The upper deck of a robot's chassis holds two tall posts upright. From the centre of its underside, six columns with M6 threads support it at (±95, ±92) and (±174, -92). The posts bolt to vertical faces at x = ±189 with M6 screws at y = ±27, 18 and 36 below the underside, and a 20 mm cable grommet sits between them at y = 0. Each post brings a moment of 62 N·m about y. Under the deck, damper brackets at x = ±140, y = 55 need M5 threads at ±10, ±12 from that point and 3 mm dowels at y ±17; their 10 mm pins, with 16 mm heads, go in from outside, 30 below. A plastic top is screwed down at (±65, ±80) and a camera at (0, -78) and (0, -96), all M4. Fitters must reach plugs beneath the middle. 2,000 a year.

What sizes this part is the moment from the posts. Each post face is a flange folded down from the deck, 156 mm wide and 5 mm thick. At its bend 62,000 N·mm over 156 x 5²/6 = 650 mm³ gives 95 MPa, and the upper bolt holes raise it to about 115, against 235 for S235. In 3 mm steel it would be 265 MPa and yield.

One laser-cut blank with four bends makes the whole pan, with no welds. The front and rear flanges are 20 mm deep below the underside and stiffen the plate across its opening. That opening, 150 x 110 mm, lets a hand reach the plugs.

Clinch nuts in the side flanges take the post bolts, as nobody could hold a loose nut there. A 20 mm hole beside them lets the damper's pin and its head pass. Ears at the front reach out over the outer columns. The 5 mm plate also gives the M5 screws six turns of thread.

The model, in CadQuery:

```python
"""Top deck. A pan with its underside at z = 0; the posts are bolted to its two deep flanges."""

import cadquery as cq

SKIRT_Z = 26
TOP_WELL = (65, 80)
POST_X = 211
POST_T = 22
POST_FOOT_Z = 181
POST_BOLT_Y, POST_BOLT_Z = 27, (190, 208)
PLATE_T = 6
MID_DECK_T = 4
TOP_DECK_T = 5
PLATE_TOP = SKIRT_Z + PLATE_T
COLUMN = (95, 92)
COLUMN_L = 95
OUTER_COLUMN_X, COLUMN_EAR = 174, 9  # x of the two outer columns, and how far the ears reach past their axes
MID_DECK_Z = PLATE_TOP + COLUMN_L
MID_DECK_TOP = MID_DECK_Z + MID_DECK_T
TOP_DECK_Z = MID_DECK_TOP + COLUMN_L
TOP_DECK_X, TOP_DECK_Y = POST_X - POST_T, 116
TRUNK_Z = 199  # where the cables enter the posts
ARM_X = 140
CLEVIS_H = 30
CLEVIS_SCREW_X = 10
CLEVIS_SCREW_Y = (-12, 12)
DOWEL_D = 3
DOWEL_Y = (-17, 17)
DAMPER_Y = 55
DAMPER_TOP = TOP_DECK_Z - CLEVIS_H
STEREO_ARM_Y = (-78, -96)
GROMMET_D = 20
CLEAR = {3: 3.4, 4: 4.5, 5: 5.5, 6: 6.6}
CLINCH = {3: (4.2, 6.3, 1.5), 6: (8.7, 11, 4)}  # hole, body, height
SIDES = (1, -1)


def four(x, y):
    return [(sx * x, sy * y) for sy in (-1, 1) for sx in SIDES]


def folded(half, drop, reach, thickness):
    """Sheet with a flange folded down at x = +-half; the inside radius of each bend is one thickness."""
    centered = (True, True, False)
    outside = (
        cq.Workplane("XY")
        .box(2 * (half + thickness), 2 * reach, thickness - drop, centered=centered)
        .edges("|Y and >Z")
        .fillet(2 * thickness)
    )
    inside = (
        cq.Workplane("XY")
        .box(2 * half, 2 * reach, -drop, centered=centered)
        .edges("|Y and >Z")
        .fillet(thickness)
    )
    return outside.cut(inside).translate((0, 0, drop))


COLUMNS = four(*COLUMN) + [(s * OUTER_COLUMN_X, -COLUMN[1]) for s in SIDES]
CLEVIS_HOLES = [(s * CLEVIS_SCREW_X, y) for y in CLEVIS_SCREW_Y for s in SIDES]
DAMPER_SCREWS = [(s * ARM_X + x, DAMPER_Y + y) for s in SIDES for x, y in CLEVIS_HOLES]
DAMPER_DOWELS = [(s * ARM_X, DAMPER_Y + y) for s in SIDES for y in DOWEL_Y]

x, y, drop = TOP_DECK_X - TOP_DECK_T, TOP_DECK_Y - TOP_DECK_T, POST_FOOT_Z - TOP_DECK_Z - 1
side, end, ear, root = x - TOP_DECK_T, y - TOP_DECK_T, OUTER_COLUMN_X + COLUMN_EAR, COLUMN_EAR - COLUMN[1]

plate = (
    cq.Workplane("XY")
    .box(2 * side, end - root, TOP_DECK_T, centered=(True, False, False))
    .translate((0, root, 0))
    .edges("|Z and >Y")
    .fillet(8)
)
ears = (
    cq.Workplane("XY")
    .box(2 * ear, root + end, TOP_DECK_T, centered=(True, False, False))
    .translate((0, -end, 0))
    .edges("|Z and <Y")
    .fillet(5)
    .edges("|Z and >Y")
    .fillet(2)
)
deep_flanges = folded(x, drop, 78, TOP_DECK_T).edges("|X and <Z").fillet(8)
low_flanges = folded(y, -20, x - 16, TOP_DECK_T).rotate((0, 0, 0), (0, 0, 1), 90)
deck = plate.union(ears).union(deep_flanges).union(low_flanges)

# reach to the plugs
deck = deck.cut(cq.Workplane("XY").rect(150, 110).extrude(TOP_DECK_T).edges("|Z").fillet(15))

holes = (
    cq.Workplane("XY")
    .pushPoints(COLUMNS)
    .circle(CLEAR[6] / 2)
    .pushPoints(DAMPER_SCREWS)
    .circle(2.5)  # M5
    .pushPoints(DAMPER_DOWELS)
    .circle(DOWEL_D / 2)
    .pushPoints(four(*TOP_WELL) + [(0, at) for at in STEREO_ARM_Y])
    .circle(2)  # M4
    .extrude(TOP_DECK_T)
)
flange_holes = (
    cq.Workplane("YZ", origin=(0, 0, -TOP_DECK_Z))
    .pushPoints([(s * POST_BOLT_Y, z) for z in POST_BOLT_Z for s in SIDES])
    .circle(CLINCH[6][0] / 2)
    .pushPoints([(0, TRUNK_Z), (DAMPER_Y, DAMPER_TOP)])
    .circle(GROMMET_D / 2)
    .extrude(TOP_DECK_X, both=True)
)

result = deck.cut(holes).cut(flange_holes)
```
